Body of a miniature gripper, between a cap and an upper block of 38 x 23.5 mm. Datum: centre of its lower face, X along 38 mm.
- Length 54.5 mm. M2.5 screws enter both ends at (±6.25, ±8.5), up to 5.7 mm; 2 x 6 mm dowels below at (±15.5, 9), above at ±(9.6, 9.4), standing out 2.5 mm.
- Inside: 16 mm gear motor on the axis; 17 x 1 mm board at X 11.5 to 12.5, inserted from below, parts reaching X 8.6. Its 4 mm thermal pad, centred, 8 mm wide and covered by a polyimide film 9 mm wide and 0.1 mm thick, must be squeezed against a wall at X 16.
- Cable boot at X -19, axis Z 4.5: neck 8.6 mm wide, 3 mm long, round-topped.
- Both wide faces, on centre: M2.5 at Z 7.4, 27.4, 47.4, 2 mm deep; 2.5 mm dowel at 17.4, slot at 37.4.
- Both narrow faces: M3, often undone, at Y ±8.5, Z 35.4 and 51.4; 3 mm dowel and slot at 43.4.
- 600 yearly; tooling money is short.

The board wants guides along the whole length. Slots 1.3 mm wide and 54.5 mm deep cannot sensibly be milled, but an extrusion has them for nothing, so the body is a hollow 6063-T6 profile, sawn, machined on six faces and black anodised. One simple die pays at 600 a year.

The void combines a 16.6 mm motor bore with a 32 x 11.6 mm cavity, which leaves 3 mm end walls to match the boot's neck. At the wide faces a 14 mm band is recessed 0.2 mm. From there to the bore is 3.25 mm, so the M2.5 tapping holes have flat bottoms at 2.7 mm and leave 0.55 mm.

The M3 holes are cut for wire thread inserts, since bare aluminium wears when screws are often undone. They end 0.8 mm short of the board slots. A 30 degree ramp in the lower mouth squeezes the thermal pad as the board slides in; the film keeps the soft pad from catching on the wall.

The part in CadQuery (millimetres):

```python
"""Housing, with its origin in the centre of its lower face. RAIL_TOP, FACE_TOP and all names in _Z count from the cap's underside, 9.5 mm lower."""

import math
import cadquery as cq


class Bore:
    def __init__(self, d, depth, drill, drill_depth, mouth, pitch=0, point=140):
        self.d, self.depth = d, depth
        self.drill, self.drill_depth = drill, drill_depth
        self.mouth, self.pitch, self.point = mouth, pitch, point


WIDTH, THICK = 38, 23.5
CORNER = 1  # chamfer on the upright corners of the black pieces
SEAM = 0.15  # edge break at the joint faces
LEAD_IN = 0.3
CAP_H = 9.5
HOUSING_H = 54.5
BLOCK_H = 9
RAIL_H = 7.7
BLOCK_Z = CAP_H + HOUSING_H
RAIL_Z = BLOCK_Z + BLOCK_H
RAIL_TOP = RAIL_Z + RAIL_H
FACE_THREAD = Bore(2.5, 2, 2.05, 2.7, 2.8, 0.45, 180)
FACE_DOWEL = Bore(2.5, 2.5, 2.4, 2.5, 2.8, 0, 180)  # 2.5 +0.02/0
SIDE_THREAD = Bore(3.65, 4, 3.2, 4.8, 4.1, 0.5)  # EG M3 to DIN 8140, for a wire insert
SIDE_DOWEL = Bore(3, 3, 2.8, 3.6, 3.2)
STACK_THREAD = Bore(2.5, 6.5, 2.05, 7.8, 2.9, 0.45)
TIGHT_DOWEL = Bore(2, 3.5, 1.9, 4.5, 2.6)  # H7, a locating fit on an m6 pin, which the other piece shuts in
STACK_SCREWS = [(sx * 6.25, sy * 8.5) for sx, sy in ((-1, -1), (1, -1), (1, 1), (-1, 1))]
CAP_DOWELS = [(-15.5, 9), (15.5, 9)]  # on one side, so that the cap fits one way round
BLOCK_DOWELS = [(-9.6, -9.4), (9.6, 9.4)]
BAND_W, BAND_DEPTH = 14, 0.2
FACE_TOP, FACE_PITCH = RAIL_TOP - 23.8, 10
FACE_THREAD_Z = [FACE_TOP - k * FACE_PITCH for k in (0, 2, 4)]
FACE_SLOT_Z, FACE_DOWEL_Z = FACE_TOP - FACE_PITCH, FACE_TOP - 3 * FACE_PITCH
SLOT_PLAY = 1  # a locating slot is this much longer than wide
SIDE_Y, SIDE_Z, SIDE_PITCH = 8.5, 52.9, 8
MOTOR_BORE = 16.6
CAVITY_L, CAVITY_W, CAVITY_R = 32, 11.6, 0.4
BAY_L, BAY_W = 3, 14.4  # room for the parts on the board's inner face
BOARD_X, BOARD_SLOT_W, BOARD_SLOT_L = 11.5, 1.3, 17.4
RAMP_W, RAMP_L, RAMP_ANGLE, RAMP_TIP_R = 1, 9, 30, 0.2  # lead-in that squeezes the thermal pad, on the wall opposite the cable
CABLE_Z = 14
NECK_W = 8.6  # notch for the strain relief
END_WALL = (WIDTH - CAVITY_L) / 2
ON_TOP = cq.Plane((0, 0, HOUSING_H), (1, 0, 0), (0, 0, 1))
UNDERNEATH = cq.Plane((0, 0, 0), (1, 0, 0), (0, 0, -1))  # its y axis points to -Y


def blind_hole(hole):
    """The room of a drilled and then tapped or reamed hole: mouth at the origin, running to -Z."""
    r, pilot, mouth = hole.d / 2, hole.drill / 2, hole.mouth / 2
    tip = pilot / math.tan(math.radians(hole.point / 2))
    return (
        cq.Workplane("XZ")
        .polyline([(0, 0), (0, -hole.drill_depth - tip), (pilot, -hole.drill_depth), (pilot, -hole.depth),
                   (r, -hole.depth), (r, r - mouth), (mouth, 0)])
        .close()
        .revolve(360, (0, 0, 0), (0, 1, 0))
        .val()
    )


def drill(body, plane, points, hole):
    """Sink the same blind hole at each point of a plane that faces out of the body."""
    room = blind_hole(hole)
    return (
        body.copyWorkplane(cq.Workplane(plane))
        .pushPoints(points)
        .cutEach(lambda place: room.moved(place), True)
    )


def cavity_outline():
    """The extrusion's void: motor bore, and at each end a bay and a pair of board slots."""
    return (
        cq.Sketch()
        .circle(MOTOR_BORE / 2)
        .rect(CAVITY_L, CAVITY_W)
        .push([(-BOARD_X + BAY_L / 2, 0), (BOARD_X - BAY_L / 2, 0)])
        .rect(BAY_L, BAY_W)
        .reset()
        .push([(-BOARD_X - BOARD_SLOT_W / 2, 0), (BOARD_X + BOARD_SLOT_W / 2, 0)])
        .rect(BOARD_SLOT_W, BOARD_SLOT_L)
        .reset()
        .clean()
        .vertices()
        .fillet(CAVITY_R)
        .reset()
    )


housing = (
    cq.Workplane("XY")
    .box(WIDTH, THICK, HOUSING_H, centered=(True, True, False))
    .edges("|Z")
    .chamfer(CORNER)
    .faces("|Z")
    .edges()
    .chamfer(SEAM)
    .cut(cq.Workplane("XY").placeSketch(cavity_outline()).extrude(HOUSING_H))
)
cavity_rim = housing.faces("<Z").val().innerWires()[0].Edges()
housing = housing.newObject(cavity_rim).chamfer(LEAD_IN)

# ramp for the thermal pad
ramp = (
    cq.Workplane("XY")
    .center(CAVITY_L / 2 - RAMP_TIP_R, 0)
    .slot2D(RAMP_L + 2 * (RAMP_W + RAMP_TIP_R), 2 * (RAMP_W + RAMP_TIP_R), 90)
    .extrude((RAMP_W + RAMP_TIP_R / 2) / math.tan(math.radians(RAMP_ANGLE)), taper=RAMP_ANGLE)
)
housing = housing.cut(ramp)

for side in (1, -1):
    wide = cq.Plane((0, side * (BAND_DEPTH - THICK / 2), -CAP_H), (side, 0, 0), (0, -side, 0))
    housing = (
        housing.copyWorkplane(cq.Workplane(wide))  # recessed band
        .pushPoints([(0, CAP_H + HOUSING_H / 2)])
        .rect(BAND_W, HOUSING_H)
        .cutBlind(BAND_DEPTH)
        .copyWorkplane(cq.Workplane(wide))  # locating slot
        .pushPoints([(0, FACE_SLOT_Z)])
        .slot2D(SLOT_PLAY + FACE_DOWEL.d, FACE_DOWEL.d, 90)
        .cutBlind(-FACE_DOWEL.depth)
    )
    housing = drill(housing, wide, [(0, z) for z in FACE_THREAD_Z], FACE_THREAD)
    housing = (
        housing.copyWorkplane(cq.Workplane(wide))
        .pushPoints([(0, FACE_DOWEL_Z)])
        .cskHole(FACE_DOWEL.d, FACE_DOWEL.mouth, 90, FACE_DOWEL.depth)
    )

    narrow = cq.Plane((side * WIDTH / 2, 0, SIDE_Z - CAP_H), (0, side, 0), (side, 0, 0))
    housing = (
        housing.copyWorkplane(cq.Workplane(narrow))  # locating slot
        .pushPoints([(-SIDE_Y, 0)])
        .slot2D(SLOT_PLAY + SIDE_DOWEL.d, SIDE_DOWEL.d)
        .cutBlind(-SIDE_DOWEL.depth)
    )
    side_threads = [(y, z) for y in (-SIDE_Y, SIDE_Y) for z in (-SIDE_PITCH, SIDE_PITCH)]
    housing = drill(housing, narrow, side_threads, SIDE_THREAD)
    housing = drill(housing, narrow, [(SIDE_Y, 0)], SIDE_DOWEL)

# cable notch: round about the cable's axis above, square down to the cap below
notch = (
    cq.Workplane("YZ", origin=(-WIDTH / 2, 0, CABLE_Z - CAP_H))
    .moveTo(-NECK_W / 2, 0)
    .lineTo(-NECK_W / 2, CAP_H - CABLE_Z)
    .lineTo(NECK_W / 2, CAP_H - CABLE_Z)
    .lineTo(NECK_W / 2, 0)
    .threePointArc((0, NECK_W / 2), (-NECK_W / 2, 0))
    .close()
    .extrude(END_WALL)
)
housing = housing.cut(notch)

housing = drill(housing, UNDERNEATH, [(x, -y) for x, y in STACK_SCREWS], STACK_THREAD)
housing = drill(housing, ON_TOP, STACK_SCREWS, STACK_THREAD)
housing = drill(housing, UNDERNEATH, [(x, -y) for x, y in CAP_DOWELS], TIGHT_DOWEL)
housing = drill(housing, ON_TOP, BLOCK_DOWELS, TIGHT_DOWEL)

result = housing
```
